We need a tray for the lower torso of a 1.6 kg walking robot. It carries a 75 g battery in its sleeve and ties two hip servos to the front and rear frames.

Datum: torso centre plane x = 0, midway between the frames y = 0 (rear positive), servo backs z = 0.

- Servos: bottom shafts, 5 mm across and 3.3 mm high, at x ±32, y -3. Pilots for 2 mm tapping screws at x ±40.5, y -11.5 and 5.5.
- Their lead sockets, at x ±11.5 and ±16.5, y -3, must stay reachable from above and behind.
- Frames: inner faces at y ±17. M2 screws come through at z -4.75, at x ±12 in front and ±26 behind.
- Side panels: inner faces at x ±43.

Standing on one leg tips a servo with 0.75 N m, about 25 N over its 30.5 mm height. Dry indoor use; one a year.

The load is mostly a 25 N push in the plane of the sheet, so a flat plate with short flanges is enough. I laser-cut it from 2 mm aluminium 5052-H32, fold it on the brake and drill it in a jig, since the flange holes must meet both frames.

The plate is 85.4 mm wide, 0.3 mm short of the panel line on each side. One 40 mm flange in front and two 10 mm tabs behind fold down. Their outer faces stand 34 mm apart, flat against the frames. They are tapped M2, so no nuts are needed behind them.

A 38 mm wide slot runs in from the rear edge to y = -7.5. It bares all four sockets and lets the leads out to the rear. Holes of 5.4 mm pass the bottom shafts. Four 2.2 mm holes at the outer ends take the case screws.

The part in OpenSCAD (millimetres):

```openscad
// Battery tray. It ties the backs of the yaw servos to both frames

$fn = 96;
eps = 0.01;

MEDIUM = 2;
M2 = 2;
M2_CLEAR = 2.2;
SERVO_H = 30.5;
// moulded pilots for 2 mm tapping screws in the corners of both faces
CASE_NEAR = 8.5;
CASE_SIDE = 8.5;
STUB_HOLE = 5.4;
HUB_H = 4.25;
HIP_X = 32;
HIP_Y = -3;
TORSO_Y = 19;  // outside of the front and rear frames
TRAY_Z = HUB_H + SERVO_H;
TRAY_X = 42.7;
TRAY_SLOT = [38, -7.5];
TRAY_TAB_L = 10;
TRAY_FRONT_W = 40;
TRAY_REAR_TAB = [26, 10];
TRAY_SCREW_Z = 30;
TRAY_FRONT_SCREW = 12;

function pair(x, y) = [[-x, y], [x, y]];

// A closed outline from its right half.
function both_sides(half) =
    concat(half, [for (i = [len(half) - 1 : -1 : 0]) [-half[i][0], half[i][1]]]);

// Points of a quarter circle or less, from one angle to another.
function arc(centre, r, from, to, n = $fn / 4) =
    [for (i = [0 : n]) let (a = from + (to - from) * i / n) centre + r * [cos(a), sin(a)]];

// A tab along +y with its far corners rounded.
module tab(width, length, r = 1.5) {
    hull() {
        translate([-width / 2, -eps]) square([width, eps]);
        for (x = [-1, 1]) translate([x * (width / 2 - r), length - r]) circle(r);
    }
}

// Section of a downward bend and its flange; x leaves the parent plate.
module fold_section(length, t) {
    polygon(concat(
        [[-eps, 0], [-eps, t]],
        arc([0, -t], 2 * t, 90, 0),
        [[2 * t, t - length], [t, t - length]],
        arc([0, -t], t, 0, 90)
    ));
}

// A bend that leaves the plate at start toward heading, with its flange;
// the holes are measured from the end of the bend.
module fold(start, heading, width, length, t, holes, d) {
    translate(start) rotate(heading - 90)
        intersection() {
            rotate([90, 0, 90])
                linear_extrude(width + 2, center = true) fold_section(length, t);
            translate([0, -1, t]) rotate([-90, 0, 0])
                linear_extrude(2 * t + 2)
                    difference() {
                        tab(width, length);
                        for (p = holes) translate([p[0], 2 * t + p[1]]) circle(d = d);
                    }
        }
}

INSIDE_Y = TORSO_Y - MEDIUM;
TRAY_SCREWS = concat(pair(HIP_X + CASE_NEAR, HIP_Y - CASE_SIDE),
                     pair(HIP_X + CASE_NEAR, HIP_Y + CASE_SIDE));

edge = INSIDE_Y - 2 * MEDIUM;
slot = TRAY_SLOT[0] / 2;
screw = TRAY_Z - MEDIUM - TRAY_SCREW_Z;
tab_in = TRAY_REAR_TAB[0] - TRAY_REAR_TAB[1] / 2;
tab_out = TRAY_REAR_TAB[0] + TRAY_REAR_TAB[1] / 2;
front = HIP_Y - CASE_SIDE - 3;
rear = HIP_Y + CASE_SIDE + 3;
corner_r = 1;
slot_r = 2;

module plate() {
    linear_extrude(MEDIUM)
        difference() {
            polygon(both_sides(concat(
                [[TRAY_FRONT_W / 2, -edge],
                 [TRAY_FRONT_W / 2, -edge + 1.5],
                 [TRAY_FRONT_W / 2 + 2, -edge + 1.5],
                 [TRAY_FRONT_W / 2 + 2, front]],
                arc([TRAY_X - corner_r, front + corner_r], corner_r, -90, 0),
                arc([TRAY_X - corner_r, rear - corner_r], corner_r, 0, 90),
                [[tab_out + 3, rear], [tab_out, edge], [tab_in, edge], [slot, edge - 3]],
                arc([slot - slot_r, TRAY_SLOT[1] + slot_r], slot_r, 0, -90)
            )));
            for (p = TRAY_SCREWS) translate(p) circle(d = M2_CLEAR);
            for (p = pair(HIP_X, HIP_Y)) translate(p) circle(d = STUB_HOLE);
        }
}

union() {
    plate();
    fold([0, -edge, 0], 270, TRAY_FRONT_W, TRAY_TAB_L, MEDIUM, pair(TRAY_FRONT_SCREW, screw), M2);
    for (s = [1, -1])
        fold([s * TRAY_REAR_TAB[0], edge, 0], 90, TRAY_REAR_TAB[1], TRAY_TAB_L, MEDIUM, [[0, screw]], M2);
}
```
